In a wafer gripper a spring pushes a piston forward to clamp, and vacuum behind it draws it back to open. Design the piston.

The cylinder is aluminium with a finished bore of 12.02 mm. From its rear face, rubber rings stop the piston at 8 mm and at 26 mm; the stroke is 8 mm. The rear ring is 8 mm in bore with a 1 mm cord, and the vacuum comes in through its middle. The spring is 6 mm outside, with eight working coils of 0.45 mm wire, and rests on the plug at 4.5 mm depth. A 3 mm steel rod leaves forward.

At the weakest supply, 61 kPa, the vacuum pulls with 6.9 N, and the compressed spring takes 4.1 N of that. Friction has to fit in the rest, also after days at rest. A leak of up to 1 l/min is allowed. No oil: it works beside wafers. 300 a year.

Only 2.8 N is left for friction, and rubber seals stick after standing. A leak is allowed, so the piston has no seal: it is ground to 11.99 mm and fits its bore with 0.03 mm. Along 10 mm of length that passes about 0.2 l/min when centred.

Brass C360 turns and grinds cleanly; its wear, running dry in the aluminium bore, is to be tested. The length follows from the stops: 26 − 8 − 8 = 10 mm.

Drawn back, the piston's face is only 3.5 mm from the spring's seat, less than the 3.6 mm that the eight working coils alone need when pressed solid. A pocket 6.4 mm wide and 4 mm deep gives the spring 7.5 mm. In front, a 2.98 mm hole takes the rod as a press fit.

A notch, 1.6 mm wide and 0.4 mm deep, crosses the rear face. Without it the rubber ring would seal against the piston, and the leak would fill the space outside it with air. The vacuum would then pull only within the ring's line of contact, 9 mm across, with 3.9 N. That is less than the spring's 4.1 N, so the piston would lift until the vacuum got past the ring again, and hover or flutter there. With the notch it rests on the ring with 6.9 − 4.1 = 2.8 N.

The model, in CadQuery:

```python
"""Piston. Its own rear face is at z = 0, and z points forward."""

import cadquery as cq

TIGHT = -0.02
PISTON_D = 12
ROD_D = 3
PISTON_L = 10

BLEED = (1.6, 0.4)
PISTON_FIT = PISTON_D - 0.01  # a clearance seal without friction; its leak, about 0.4 l/min when it lies against the bore's wall, is drawn away with the vacuum

piston = (
    cq.Workplane("XY")
    .circle(PISTON_FIT / 2)
    .extrude(PISTON_L)
    .faces("<Z")
    .workplane()
    .hole(6.4, 4)
    .edges("<Z or >Z")
    .chamfer(0.3)
    .faces(">Z")
    .workplane()
    .hole(ROD_D + TIGHT)
)
bleed = cq.Workplane("XY").box(PISTON_D, *BLEED, centered=(True, True, False))
piston = piston.cut(bleed)  # lets the vacuum past the rear rubber ring, so that it pulls on the whole face

result = piston
```
